- Hangs a humanoid's shoulder drive under the end of the torso's deck, on the right and on the left.
- Datum: centre of the drive's output face; x outward, y forward, z up.
- Drive: its flange, 74 mm in diameter, faces outward at x -12. It has a 60 mm pilot, six M3 threads on a 67 mm circle and one 3 mm dowel on that circle, 150° from the top toward the back. The body runs inward and goes in from that side.
- Deck: underside at z 43, ending at x -24. Clearance holes for M5 at x -40 and -30, y ±30; 4 mm dowels at x -35, y ±20.
- The torso's side plate ends at x -62.
- Loads: 54 N m about x; about 33 N m at x -46 from an arm held out sideways.
- 60 a year in all.

One piece can serve both shoulders if it is symmetrical front to back and is simply turned round. The only thing that breaks the symmetry is the drive's dowel, so I give the ring a second dowel hole.

It is milled from 7075. A 6 mm ring bears on the drive's flange, inside an 82 mm round body with a 75 mm pocket through which the drive enters. At the top an arm 40 mm long in x reaches inward under the deck. Below it the body is only 18 mm long, with a 12 mm fillet between the two.

The deck's screws sit at y ±30, where the round pocket falls away and leaves depth for 11.5 mm of M5 thread. An arm held out tips the mount about its inner edge, 6 and 16 mm from the screws: 33,000 × 16 / (2 × 6² + 2 × 16²) = 0.9 kN in each outer screw.

The part in build123d (millimetres):

```python
"""Shoulder mount. Hangs under the deck's end; from the shoulder pitch output face."""

import math
from dataclasses import dataclass
from build123d import *

WAIST_Z = 1118  # waist output face
SHOULDER_OUT, SHOULDER_Y, SHOULDER_Z = 162, -25, 1385  # shoulder pitch output face and axis
METRIC = {2: (0.4, 2.4, 3.8, 4.4, 1.5), 2.5: (0.45, 2.9, 4.5, 5.2, 2), 3: (0.5, 3.4, 5.5, 6.2, 2.5), 4: (0.7, 4.5, 7, 7.6, 3),
          5: (0.8, 5.5, 8.5, 9.5, 4), 6: (1, 6.6, 10, 11, 5), 8: (1.25, 9, 13, 14.5, 6)}
PLAY = 0.1
SLIP = 0.03
BOARD_T = 1.6
SOCKET_H = 5.2
WAVE_WASHERS = {6: ("624", 12.6, 10, 0.2, 0.8, 15), 8: ("625", 15.6, 12.8, 0.2, 0.9, 20), 10: ("626", 18.6, 15.3, 0.25, 1, 25)}
BALL_BEARING_W = 5


@dataclass(frozen=True)
class Drive:
    """One size of joint module. z runs from the output face to the cap."""
    name: str  # the shells' size
    gear: str  # the gearing's size
    bearing: str  # the output bearing's size
    od: float  # ring gear and motor housing
    race_d: float  # output bearing
    out_d: float  # output flange: the crossed roller bearing's inner ring
    out_l: float
    ring_z: float  # front of the bearing's outer ring
    out: tuple  # screw circles are (thread, circle, count)
    dowel: tuple  # diameter, length
    flange_d: float
    flange_t: float  # the flange, and the link's ring in front of it
    mount: tuple
    pin: tuple  # the flange's dowel: diameter, length, angle
    body_d: float  # gear housing, outside and inside
    body_bore: float
    tie: tuple
    tie_z: float  # where the tie screws' heads bear
    tie_l: float
    planetary: bool
    ratio: int
    cup: float  # from the gearing's output face to the ring gear's seat
    gear_w: float
    pitch_d: float
    boss_d: float
    boss_bore: float
    boss: tuple
    hub_d: float
    hub_l: float
    shaft_d: float
    journal: float
    motor: tuple  # outside, stack, over the windings, inside, air gap, rotor bore, bare rim
    leads: tuple  # the phase pins' diameter and pitch
    rating: tuple  # of the motor: N m all day, N m peak, rpm, volts
    limit: tuple  # of the gearing: N m rated, N m peak
    well: float  # how far the brake is sunk into the rotor
    brake: tuple  # diameter, length, N m at which it slips
    shell_bore: float
    board_screws: int
    cap: tuple
    hood: str  # of its plug
    grams: tuple  # output bearing, gearing, stator, rotor, brake
    flats: float = 0  # across the flange, where it is cut square

    wide = property(lambda s: s.race_d > s.od)  # a wide bearing is screwed to the link, through the flange
    housing = property(lambda s: s.bearing if s.wide else s.name)
    shim = property(lambda s: s.bearing if s.planetary else s.gear)
    face = property(lambda s: s.out_l - 3)  # the flange's face, which a link bears on
    front = property(lambda s: s.face - s.flange_t)  # the front of that link's ring
    back = property(lambda s: s.face + s.flange_t)  # the flange's back
    seat = property(lambda s: s.out_l + s.cup)
    gear_end = property(lambda s: s.seat + s.gear_w)
    input_z = property(lambda s: s.seat - 4 * s.planetary)  # the front of the gearing's input
    shaft_bore = property(lambda s: round(max(SPINDLE_HOLE, s.shaft_d - 3.4), 1))
    bearing_z = property(lambda s: s.gear_end + s.hub_l + 1.7)  # front rotor bearing
    coil_z = property(lambda s: s.gear_end + 4.5)
    stack_z = property(lambda s: s.coil_z + (s.motor[2] - s.motor[1]) / 2)
    shield_z = property(lambda s: s.coil_z + s.motor[2] + 1)
    hub_z = property(lambda s: s.bearing_z + BALL_BEARING_W + 1.7)  # the rotor's hub, and its bore
    hub_bore = property(lambda s: s.journal + 2)
    well_d = property(lambda s: s.brake[0] + PLAY if s.brake[0] else SENSOR_ROOM)  # centres the brake
    floor = property(lambda s: s.shield_z + FLOOR_T - s.well)  # the brake's seat
    rear_z = property(lambda s: s.floor - LIP_T - WAVE_WASHERS[s.journal][4] - BALL_BEARING_W)  # rear rotor bearing
    magnet_z = property(lambda s: s.floor + s.brake[1] + 0.5)
    board_z = property(lambda s: s.magnet_z + 3.5)
    board_d = property(lambda s: s.shell_bore - 1)
    board = property(lambda s: (2, s.board_d - 6.5, s.board_screws))
    cap_z = property(lambda s: s.board_z + BOARD_T + SOCKET_H + 0.7)
    length = property(lambda s: s.cap_z + 2)
    lead_r = property(lambda s: (s.motor[0] / 2 - s.motor[6] + s.motor[3] / 2) / 2)  # where the row of leads rises
    efficiency = property(lambda s: 0.92 if s.planetary else 0.7)
    rated = property(lambda s: int(min(s.limit[0], s.rating[0] * s.ratio * s.efficiency)))
    peak = property(lambda s: int(min(s.limit[1], s.rating[1] * s.ratio * s.efficiency)))
    speed = property(lambda s: s.rating[2] * 6 // s.ratio)


SMALL = Drive("Small", "Small", "Small", od=60, race_d=60, out_d=36, out_l=15, ring_z=5, out=(4, 27, 6), dowel=(3, 8), flange_d=74, flange_t=6, mount=(3, 67, 6), pin=(3, 8, 0),
              body_d=63, body_bore=47, tie=(3, 54, 12), tie_z=5, tie_l=45, planetary=False, ratio=100, cup=21.4, gear_w=6.5, pitch_d=43.2, boss_d=27.2, boss_bore=11, boss=(3, 19, 6),
              hub_d=18.8, hub_l=4.6, shaft_d=8, journal=8, motor=(50, 14, 22, 35, 0.6, 26, 1.6), leads=(1.6, 5.08), rating=(0.42, 1.2, 3800, 48), limit=(24, 54),
              well=0, brake=(35, 10, 0.35), shell_bore=50, board_screws=2, cap=(2.5, 55, 4), hood="Angled", grams=(170, 150, 114, 49, 55))
FLOOR_T = 3.5
LIP_T = 1.2
SPINDLE_HOLE = 3.6
SENSOR_ROOM = 24
SHOULDER_H = SHOULDER_Z - WAIST_Z
DECK_H = 310
EYE_X = 127
MOUNT_IN, MOUNT_D = 116, 82  # shoulder mount
MOUNT_SCREWS = [(x, SHOULDER_Y + y) for x in (122, 132) for y in (-30, 30)]
MOUNT_PINS = [(EYE_X, SHOULDER_Y + y) for y in (-20, 20)]


def outline(*corners):
    """A face through corners (u, v) or (u, v, radius)."""
    points, ends, edges = [Vector(c[0], c[1]) for c in corners], [], []
    for k, corner in enumerate(corners):
        here = points[k]
        back, on = (points[k - 1] - here).normalized(), (points[(k + 1) % len(points)] - here).normalized()
        radius, half = corner[2] if len(corner) > 2 else 0, math.acos(max(-1, min(1, back.dot(on)))) / 2
        run = radius / math.tan(half)
        ends.append((here + back * run, here + (back + on).normalized() * (radius / math.sin(half) - radius), here + on * run))
    for k, (start, middle, end) in enumerate(ends):
        if (end - start).length > 1e-6:
            edges.append(Edge.make_three_point_arc(start, middle, end))
        if (ends[(k + 1) % len(ends)][0] - end).length > 1e-6:
            edges.append(Edge.make_line(end, ends[(k + 1) % len(ends)][0]))
    return Face(Wire(edges))


def belt(*wheels):
    """A face whose edge runs anticlockwise round wheels (u, v, radius): a negative radius is a hollow, 0 a corner."""
    runs, edges = [], []
    for (u0, v0, r0), (u1, v1, r1) in zip(wheels, wheels[1:] + wheels[:1]):
        angle = math.atan2(v1 - v0, u1 - u0) - math.acos((r0 - r1) / math.hypot(u1 - u0, v1 - v0))
        runs.append((angle, Vector(u0 + r0 * math.cos(angle), v0 + r0 * math.sin(angle)), Vector(u1 + r1 * math.cos(angle), v1 + r1 * math.sin(angle))))
    for k, (u, v, r) in enumerate(wheels):
        (a, _, start), (b, end, onward) = runs[k - 1], runs[k]
        if (end - start).length > 1e-6:
            middle = a + math.copysign(((b - a) * math.copysign(1, r)) % math.tau, r) / 2
            edges.append(Edge.make_three_point_arc(start, (u + r * math.cos(middle), v + r * math.sin(middle)), end))
        edges.append(Edge.make_line(end, onward))
    return Face(Wire(edges))


def disc(d, u=0, v=0):
    return Face(Wire.make_circle(d / 2, Plane((u, v, 0))))


def along_x(sketch, x0, x1, mode=Mode.ADD):
    """Extrudes a sketch drawn in y and z."""
    extrude(Plane.YZ.offset(x0) * sketch, x1 - x0, dir=(1, 0, 0), mode=mode)


def along_y(sketch, y0, y1, mode=Mode.ADD):
    """Extrudes a sketch drawn in x and z."""
    extrude(Plane.XZ.offset(-y0) * sketch, y1 - y0, dir=(0, 1, 0), mode=mode)


CUT = Mode.SUBTRACT
UP, DOWN, FORE, AFT, RIGHT, LEFT = (Vector(v) for v in ((0, 0, 1), (0, 0, -1), (0, 1, 0), (0, -1, 0), (1, 0, 0), (-1, 0, 0)))


def facing(at, out, x=None):
    """A place whose z points along out: a screw's head, or a hole's mouth."""
    return Plane(origin=at, x_dir=x, z_dir=out).location


def ring_of(pattern, z, out=UP, start=None):
    """The places of a screw circle; it straddles the x axis unless it has a start."""
    _, circle, count = pattern
    angles = [math.radians(360 * k / count + (180 / count if start is None else start)) for k in range(count)]
    return [facing((circle / 2 * math.cos(a), circle / 2 * math.sin(a), z), out) for a in angles]


def bored(places, d, depth):
    with Locations(*places):
        Cylinder(d / 2, depth, align=(Align.CENTER, Align.CENTER, Align.MAX), mode=CUT)


def tapped(places, thread, depth, through=False):
    bored(places, thread, depth)
    if not through:
        bored(places, tap_drill(thread), depth + 2 * METRIC[thread][0])


def cleared(places, thread, depth, sunk=0):
    bored(places, METRIC[thread][1], depth)
    if sunk:
        bored(places, METRIC[thread][3], sunk)


def dowelled(places, d, depth, fit, through=False):
    """Reamed holes; the drill goes on past a blind one."""
    bored(places, d + fit, depth)
    if not through:
        bored(places, d - 0.2, depth + 0.5)


def tap_drill(thread):
    return 6.8 if thread == 8 else round(thread - METRIC[thread][0], 2)


def flange_pin(s, z, out=UP):
    return Rot(0, 0, s.pin[2]) * facing((s.mount[1] / 2, 0, z), out)


def on_flange(place, s, thick=None):
    """Pilot, dowel hole and screw holes of the link that carries the drive at place."""
    thick = thick or s.flange_t
    bored([place * Pos(0, 0, s.face)], s.od + PLAY, thick)
    dowelled([place * flange_pin(s, s.face)], s.pin[0], thick, SLIP, through=True)
    cleared([place * p for p in ring_of(s.mount, s.front, DOWN)], s.mount[0], s.flange_t)


def slanted(angle, toward):
    """Up, leant by angle toward a level direction."""
    return UP * math.cos(math.radians(angle)) + toward * math.sin(math.radians(angle))


def drive_at(at, cap, socket, side=1):
    at, cap, socket = (Vector(side * Vector(v).X, Vector(v).Y, Vector(v).Z) for v in (at, cap, socket))
    return facing(at, cap, socket)


def left_pin(seat, s):
    """A second dowel hole, in a link that is turned round to serve on the left."""
    dowelled([Rot(0, 0, 180) * drive_at(*seat, -1) * flange_pin(s, s.face)], s.pin[0], s.flange_t, SLIP, through=True)


SHOULDER_PITCH = (0, 0, 0), LEFT, slanted(150, AFT)

inside, top = MOUNT_IN - SHOULDER_OUT, DECK_H - SHOULDER_H
with BuildPart() as mount:
    along_x(belt((0, 0, MOUNT_D / 2), (35, top, 0), (-35, top, 0)), inside, -SMALL.front)
    along_x(disc(SMALL.flange_d + 1), inside, -SMALL.face, CUT)
    along_y(outline((inside - 1, -MOUNT_D), (-24, -MOUNT_D), (-24, 22, 12), (inside - 1, 22)), -MOUNT_D, MOUNT_D, CUT)
    on_flange(drive_at(*SHOULDER_PITCH), SMALL)
    left_pin(SHOULDER_PITCH, SMALL)
    dowelled([Pos(x - SHOULDER_OUT, y - SHOULDER_Y, top) for x, y in MOUNT_PINS], 4, 6.5, SLIP)
    tapped([Pos(x - SHOULDER_OUT, y - SHOULDER_Y, top) for x, y in MOUNT_SCREWS], 5, 11.5)

result = mount.part
```
